The base carries a six-axis robot arm on a shelf. Sizes in mm from the upright axis (x to the rear) and the shelf (z = 0).
- Reducer above: face at z = 160, spigot Ø310, 18 M16 threads on Ø260 reached from below, pin Ø12 at x = 102, grease outlet needed at y = 136. Its case, Ø375, turns from z = 170 up.
- The turret turns above z = 200. Its lug sweeps radius 251 to 310 above z = 134.
- Cable tube Ø80 on the axis, put in from below, with four M6 on Ø97.
- Connector panel 272 × 118 at x = 382, centred at z = 65, six M6 on a 110 × 102 grid; cables Ø35 and Ø22, and an earth wire Ø4 to an M5 screw beside the cable tube, at x = 80, y = -30.
- Rubber seal round these cables, 230 × 66, squeezed into their way from x = 300 to 330; it keeps the panel's back to IP54.
- Floor plate Ø548 up to z = 13, seven M6 on Ø524.
- Sliding stop: rod Ø20 along y at x = 332, z = 140, held beyond y = ±202; shoe 40 wide, sole at z = 104. Crash: 93 kN along the rod.
- Overturning 13 kN m standing, twist 7.8 kN m at peak.
- Foot within 900 × 900.
- IP54. 200 a year.

Reducer seat, cable way and stop posts have to be one stiff piece, so I cast it in ductile iron round a single core. At 200 a year a sand pattern pays.

The reducer sits on a deck 31 thick, from z = 129 to 160. A flared wall of about 15 and seven ribs lead its load down. Before the tunnel's opening, 13 kN m / (π × 221² × 15) is about 6 MPa, so stiffness matters more than strength. The neck ends at z = 197, 3 below the turret. Splash that comes in through this gap gathers in the trough round the reducer, whose floor is at z = 154, and without a way out 16 of it would reach the reducer's seal. So a Ø8 hole through the neck at z = 157, on the -y side, drains the trough. It cuts 1 into the floor, which is cast and may lie a little low.

The foot is 694 across, with its corners cut off, and 37 thick. It is relieved by 5, so that only four milled corner pads touch the shelf. Eight M20 anchors stand in them, and the worst one, 330 from the axis, sees 13 kN m × 330 / 436,000 mm² = 10 kN.

A tunnel to the rear takes the cables. A cast beam across it carries two posts, each 48 deep along the rod, which take the crash. The groove for the shoe is milled between them. Where the beam stands out beside the tunnel, a beam 58 wide would leave a front wall only 2 thick, too little to count on in a sand casting. So the beam is 66 wide, and its front comes forward to x = 302 at the top, which leaves a wall of 10.

The part in CadQuery (millimetres):

```python
"""Base."""

import math
import cadquery as cq

STOCK = 3  # on cast faces that are machined
DRAFT = 2
LEAD = 1  # chamfer at the mouth of a seat; cut edges that are drawn square are broken 0.2 to 0.5 by hand
PITCH = {5: 0.8, 6: 1}
TAP_DRILL = {5: 4.2, 6: 5}
CLEARANCE = {16: 17.5, 20: 22}
ZERO_PIN = (4, 6)  # a reamed hole on each side of every joint; a gauge with two pins enters both only at zero
TOOLING_HOLE = 8.5  # takes the screws that hold a casting on the machine
PLUG, PLUG_LENGTH = 10, 8  # taper plugs DIN 906 M10x1; grease goes in at each reducer's crank gears, and out through its carrier


def ring(count, circle, start=0.0):
    """Points evenly spaced on a bolt circle."""
    return [polar(circle / 2, start + 360 * k / count) for k in range(count)]


def polar(radius, degrees):
    return radius * math.cos(math.radians(degrees)), radius * math.sin(math.radians(degrees))


def grid(xs, ys):
    return [(x, y) for x in xs for y in ys]


J1_CARRIER, J1_BOLTS, J1_DOWEL, J1_GREASE = 310, (18, 260, 16), 12, (136, 90, 8)
J1_SEAL = (80, 100, 10)
J1_CRUSH_TUBE = 130

FOOT_HALF, FOOT_FLAT, FOOT_RELIEF, FOOT_TOP = 347, 155, 5, 37
FOOT_PAD, FOOT_PAD_R = (250, 54), 322
ANCHORS = [(sx * x, sy * y) for x, y in ((270, 190), (190, 270)) for sx, sy in grid((1, -1), (1, -1))]  # M20
FOOT_DOWELS, BASE_TOOLING = ring(2, 650, 135), grid((-100, 100), (-325, 325))
FLARE_R, FLARE_FROM, NECK_R, NECK_FROM, NECK_TOP, BASE_WALL = 295, 49, 229, 152, 197, 15
J1_FACE, DECK_UNDER = 160, 129  # the carrier's seat and the face under it
TROUGH_DRAIN = (8, 157, 26)  # lets splash out of the trough round the reducer, and cuts 1 into its floor: diameter, height and depth
TUNNEL_HALF, TUNNEL_TOP, TUNNEL_STEP, TUNNEL_RIM, TUNNEL_END = 130, 122, 270, 343, 382
PANEL_HALF = 136
PANEL_HEIGHT = 118
PANEL_Z = 65
PANEL_BOLTS = grid((-110, 0, 110), (-51, 51))
STOP_X, STOP_Z, STOP_TOP, STOP_TRAVEL = 332, 140, 160, 50  # the J1 stop slides across the tunnel on a rod, so far each way
STOP_WIDTH = 44
STOP_SHOE, STOP_FLOOR, STOP_GROOVE, STOP_PLAY = (40, 100, 12), 104, 380, 0.2  # the shoe runs in a groove, and keeps the stop square
STOP_PIN_D = 20
STOP_SCREW = (6, 12)  # a set screw in the far post keeps the rod from turning and rattling
STOP_POST, STOP_POST_Y = (40, 48), STOP_TRAVEL + STOP_WIDTH / 2 + J1_CRUSH_TUBE  # its section and its inner face
STOP_BEAM, STOP_BEAM_X = 66, 335  # carries both posts, and leaves a wall of 10 in front of the groove
J1_OUTLET, J1_ZERO, BASE_LUG_SPOT = (240, 16), 60, (80, -30)  # grease outlet: radius, and depth under the carrier
J1_TUBE_BOLTS = ring(4, 97, 45)
TUNNEL_ROOM = (2 * TUNNEL_HALF - 30, 66, 12)
TUNNEL_Z = 57
TUNNEL_MOUTH, TUNNEL_MOUTH_X = (TUNNEL_ROOM[0], PANEL_HEIGHT - 34, 12), 368
FLOOR_SEAT = 13
FLOOR_BOSS = 24
RIB_ANGLES, FLOOR_BOLT_R = range(45, 316, 45), 262  # a boss under each rib takes one of its screws
FLOOR_BOLTS = [polar(FLOOR_BOLT_R, a) for a in RIB_ANGLES]
STOP_PIN_END = STOP_POST_Y + STOP_POST[1]
DRILL_POINT = 0.3  # diameters, 118 degrees


def up(x, y, z):
    return cq.Plane((x, y, z), (1, 0, 0), (0, 0, 1))


def down(x, y, z):
    return cq.Plane((x, y, z), (1, 0, 0), (0, 0, -1))


def near(x, y, z):
    """Faces the viewer; its own x and y are x and z."""
    return cq.Plane((x, y, z), (1, 0, 0), (0, -1, 0))


def far(x, y, z):
    return cq.Plane((x, y, z), (1, 0, 0), (0, 1, 0))


def rear(x, y, z):
    """Faces +x; its own x and y are y and z."""
    return cq.Plane((x, y, z), (0, 1, 0), (1, 0, 0))


def sideways(radius, degrees, z):
    """On the rim of an upright boss."""
    dx, dy = polar(1, degrees)
    return cq.Plane((radius * dx, radius * dy, z), (0, 0, 1), (dx, dy, 0))


def outline(plane, points):
    """A closed wire through corners (u, v) or (u, v, radius)."""
    spots, runs = [cq.Vector(*p[:2]) for p in points], []
    for k, p in enumerate(points):
        here = spots[k]
        if len(p) < 3 or not p[2]:
            runs.append([here])
            continue
        a, b = (spots[k - 1] - here).normalized(), (spots[(k + 1) % len(spots)] - here).normalized()
        half = a.getAngle(b) / 2
        leg = p[2] / math.tan(half)
        runs.append([here + a * leg, here + (a + b).normalized() * (p[2] / math.sin(half) - p[2]), here + b * leg])
    wire = cq.Workplane(plane).moveTo(runs[0][0].x, runs[0][0].y)
    for k, run in enumerate(runs):
        if k:
            wire = wire.lineTo(run[0].x, run[0].y)
        if len(run) > 1:
            wire = wire.threePointArc((run[1].x, run[1].y), (run[2].x, run[2].y))
    return wire.close()


def oblong(plane, width, height, radius=0):
    return outline(plane, [(sx * width / 2, sy * height / 2, radius) for sx, sy in ((-1, -1), (1, -1), (1, 1), (-1, 1))])


def spin(points, plane=up(0, 0, 0), spots=((0, 0),)):
    """Revolves a half section (radius, height) about the plane's normal, at each spot."""
    solid = outline("XZ", points).revolve(360, (0, 0, 0), (0, 1, 0)).val()
    return cq.Workplane(plane).pushPoints(spots).eachpoint(lambda loc: solid.moved(loc), True)


def boss(profile, height, edge, draft=DRAFT):
    """A drafted boss with a rounded top edge."""
    return profile.extrude(height, taper=draft).faces(">Z").edges().fillet(edge)


def facing(plane, d, above=STOCK + 1, spots=((0, 0),)):
    """Clears what stands above the plane, within a diameter."""
    return cq.Workplane(plane).pushPoints(spots).circle(d / 2).extrude(above)


def seat(plane, d, depth):
    """A bore that centres something, IT7."""
    return spin([(0, 0), (d / 2 + LEAD, 0), (d / 2, -LEAD), (d / 2, -depth), (0, -depth)], plane)


def drilled(plane, d, depth, spots=((0, 0),), above=0, pilot=None):
    """A hole with a drill point; the pilot is the diameter and full depth of a drill that goes first."""
    pilot_d, pilot_depth = pilot or (d, depth)
    step = [(pilot_d / 2, -depth), (pilot_d / 2, -pilot_depth)] if pilot_depth > depth else []
    return spin([(0, above), (d / 2, above), (d / 2, -depth), *step, (0, -pilot_depth - DRILL_POINT * pilot_d)], plane, spots)


def reamed(plane, d, depth, spots=((0, 0),)):
    return drilled(plane, d, depth, spots, pilot=(d - 0.15, depth + 2))


def tapped(plane, thread, depth, spots=((0, 0),), above=0):
    return drilled(plane, thread, depth, spots, above, (TAP_DRILL[thread], depth + 3 * PITCH[thread]))


# foot and its pads
corners = [(FOOT_HALF, FOOT_FLAT), (FOOT_FLAT, FOOT_HALF), (-FOOT_FLAT, FOOT_HALF), (-FOOT_HALF, FOOT_FLAT)]
base = boss(outline(up(0, 0, FOOT_RELIEF), [(s * x, s * y, 40) for s in (1, -1) for x, y in corners]), FOOT_TOP - FOOT_RELIEF, 5)
pad = oblong(cq.Plane((FOOT_PAD_R, 0, FOOT_RELIEF), (0, 1, 0), (0, 0, -1)), *FOOT_PAD, 16).extrude(FOOT_RELIEF + STOCK, taper=DRAFT)
for angle in range(45, 360, 90):
    base = base.union(pad.rotate((0, 0, 0), (0, 0, 1), angle))

# flare, neck and deck
inside, hub = NECK_R - BASE_WALL - 1, J1_CARRIER / 2 + 7
base = base.union(spin([
    (0, FOOT_TOP - 8), (FLARE_R + 1, FOOT_TOP - 8), (FLARE_R, FLARE_FROM, 10), (NECK_R + 0.5, NECK_FROM, 20), (NECK_R - 1, NECK_TOP, 3), (inside + 1, NECK_TOP, 3),
    (inside - 1, J1_FACE - 6, 6), (hub + 1, J1_FACE - 6, 4), (hub, J1_FACE + 5 + STOCK), (hub - 10, J1_FACE + 5 + STOCK), (hub - 11, J1_FACE + STOCK), (0, J1_FACE + STOCK)]))

# cable tunnel to the rear, its step and rim, and the J1 stop's beam and posts
base = base.union(boss(oblong(up(TUNNEL_END - 110, 0, FOOT_RELIEF), 200, 2 * TUNNEL_HALF - 4, 10), TUNNEL_TOP - FOOT_RELIEF, 8, 1.5))
base = base.union(boss(oblong(up((TUNNEL_END - 10 + TUNNEL_STEP) / 2, 0, FOOT_RELIEF), TUNNEL_END - 10 - TUNNEL_STEP, 2 * TUNNEL_HALF + 8, 10), TUNNEL_TOP - FOOT_RELIEF, 6, 1.5))
rim = TUNNEL_END + STOCK + 3 - TUNNEL_RIM
base = base.union(boss(oblong(up(TUNNEL_RIM + rim / 2, 0, FOOT_RELIEF), rim, 2 * PANEL_HALF + 6, 5), TUNNEL_TOP + 4 - FOOT_RELIEF, 2, 1.5))
base = base.union(boss(oblong(up(STOP_BEAM_X, 0, FOOT_RELIEF), STOP_BEAM + 4, 2 * STOP_PIN_END + 10, 8), TUNNEL_TOP - FOOT_RELIEF, 2, 1))
for side in (1, -1):
    post = up(STOP_X + 1, side * (STOP_POST_Y + (STOP_POST[1] - STOCK) / 2), TUNNEL_TOP - 4)
    base = base.union(boss(oblong(post, STOP_POST[0] + 2, STOP_POST[1] + STOCK + 2, 4), STOP_TOP - TUNNEL_TOP, 3))
base = base.union(boss(oblong(up(0, J1_OUTLET[0] - 12, J1_FACE - 48), 30, 26, 6), 44, 4))  # round the grease outlet

# Under the flare, between seven ribs, and along the tunnel.
wall = FLARE_R - BASE_WALL - 1
room = spin([
    (0, -40), (wall - 1, -40), (wall, FLARE_FROM - 6, 10), (NECK_R - 8, DECK_UNDER + 5, 10), (152, DECK_UNDER + 5, 6), (148, DECK_UNDER - STOCK),
    (36, DECK_UNDER - STOCK), (36, NECK_TOP + 10), (0, NECK_TOP + 10)])
rib = (
    cq.Workplane("XZ")
    .polyline([(165, DECK_UNDER + 12), (wall - 4, 30), (wall + 10, 30), (wall + 10, DECK_UNDER + 12)])
    .close()
    .extrude(6, both=True)
)
floor_boss = cq.Workplane("XY", origin=(FLOOR_BOLT_R + FLOOR_BOSS / 2, 0, FLOOR_SEAT - STOCK)).slot2D(2 * FLOOR_BOSS, FLOOR_BOSS).extrude(50)
for angle in RIB_ANGLES:
    room = room.cut(rib.rotate((0, 0, 0), (0, 0, 1), angle)).cut(floor_boss.rotate((0, 0, 0), (0, 0, 1), angle))
room = room.union(oblong(rear(170, 0, TUNNEL_Z), *TUNNEL_ROOM).extrude(TUNNEL_MOUTH_X - 170))
room = room.union(oblong(rear(TUNNEL_MOUTH_X, 0, PANEL_Z), *TUNNEL_MOUTH).extrude(TUNNEL_END + 40 - TUNNEL_MOUTH_X))
base = base.cut(room)

# foot pad
pad_face = oblong(cq.Plane((FOOT_PAD_R, 0, 0), (0, 1, 0), (0, 0, -1)), FOOT_PAD[0] + 8, FOOT_PAD[1] + 8, 10).extrude(STOCK + 1)
for angle in range(45, 360, 90):
    base = base.cut(pad_face.rotate((0, 0, 0), (0, 0, 1), angle))

# face for bolt heads and tube
base = base.cut(facing(down(0, 0, DECK_UNDER), 304))

# Pilot, bolt holes and dowel hole for the reducer's carrier
J1_SEAT = up(0, 0, J1_FACE)
bolt_count, bolt_circle, bolt = J1_BOLTS
base = base.cut(facing(up(0, 0, J1_FACE + 5), J1_CARRIER + 16))
base = base.cut(seat(up(0, 0, J1_FACE + 5), J1_CARRIER, 5))
base = base.cut(drilled(J1_SEAT, CLEARANCE[bolt], J1_FACE - DECK_UNDER + 4, ring(bolt_count, bolt_circle)))
base = base.cut(reamed(J1_SEAT, J1_DOWEL, J1_DOWEL + 1, [(bolt_circle / 2 - bolt - J1_DOWEL, 0)]))

# From the hole in the carrier into its seat, and out between two bolts
grease_r, grease_angle, grease_d = J1_GREASE
base = base.cut(drilled(J1_SEAT, grease_d, J1_OUTLET[1], [polar(grease_r, grease_angle)]))
base = base.cut(drilled(sideways(J1_OUTLET[0], grease_angle, J1_FACE - J1_OUTLET[1]), PLUG, PLUG_LENGTH + 3, above=1, pilot=(grease_d + 1, J1_OUTLET[0] - grease_r)))

# trough drain
base = base.cut(drilled(sideways(NECK_R, -90, TROUGH_DRAIN[1]), TROUGH_DRAIN[0], TROUGH_DRAIN[2], above=2))
# zero mark, reamed to its floor
base = base.cut(drilled(sideways(NECK_R, J1_ZERO, NECK_TOP - 12), *ZERO_PIN, above=2, pilot=(ZERO_PIN[0] - 0.15, ZERO_PIN[1])))
# earth screw
base = base.cut(tapped(down(0, 0, DECK_UNDER), 5, 10, [(BASE_LUG_SPOT[0], -BASE_LUG_SPOT[1])]))
# cable tube and its screws
base = base.cut(seat(down(0, 0, DECK_UNDER), J1_SEAL[0], J1_FACE - DECK_UNDER + 1))
base = base.cut(tapped(down(0, 0, DECK_UNDER), 6, 14, J1_TUBE_BOLTS))

# tooling holes, anchor holes with their spot faces, and foot dowels
base = base.cut(drilled(up(0, 0, FOOT_TOP), TOOLING_HOLE, FOOT_TOP, BASE_TOOLING))
base = base.cut(facing(up(0, 0, FOOT_TOP - 1), 40, 1, ANCHORS))
base = base.cut(drilled(up(0, 0, FOOT_TOP), CLEARANCE[20], FOOT_TOP + 4, ANCHORS))
base = base.cut(reamed(up(0, 0, FOOT_TOP), 16, FOOT_TOP + 2, FOOT_DOWELS))

# floor bosses and floor screws
base = base.cut(facing(down(0, 0, FLOOR_SEAT), FLOOR_BOSS + 12, FLOOR_SEAT - FOOT_RELIEF + 1, FLOOR_BOLTS))
base = base.cut(tapped(down(0, 0, FLOOR_SEAT), 6, 12, FLOOR_BOLTS))

# posts' faces
for y in (12 - STOP_POST_Y, STOP_POST_Y - 12):
    base = base.cut(oblong(up(STOP_X, y, TUNNEL_TOP + 1), STOP_POST[0] + 26, 24, 10.5).extrude(STOP_TOP - TUNNEL_TOP))
# stop's groove
base = base.cut(oblong(up(STOP_X, 0, STOP_FLOOR), STOP_SHOE[0] + STOP_PLAY, STOP_GROOVE, 10.5).extrude(TUNNEL_TOP + 5 - STOP_FLOOR))
# stop pin and its set screw
for plane in (far(STOP_X, STOP_PIN_END, STOP_Z), near(STOP_X, -STOP_PIN_END, STOP_Z)):
    base = base.cut(drilled(plane, STOP_PIN_D + STOP_PLAY, STOP_POST[1] + 1, above=2))
STOP_SCREW_AT = rear(STOP_X + STOP_PIN_D / 2 + STOP_SCREW[1], STOP_PIN_END - 16, STOP_Z)
base = base.cut(tapped(STOP_SCREW_AT, STOP_SCREW[0], STOP_SCREW[1] + 3, above=1))

# panel face and panel screws
base = base.cut(cq.Workplane(rear(TUNNEL_END, 0, PANEL_Z)).rect(2 * PANEL_HALF + 20, PANEL_HEIGHT + 20).extrude(STOCK + 4))
base = base.cut(tapped(rear(TUNNEL_END, 0, PANEL_Z), 6, 10, PANEL_BOLTS))

result = base
```
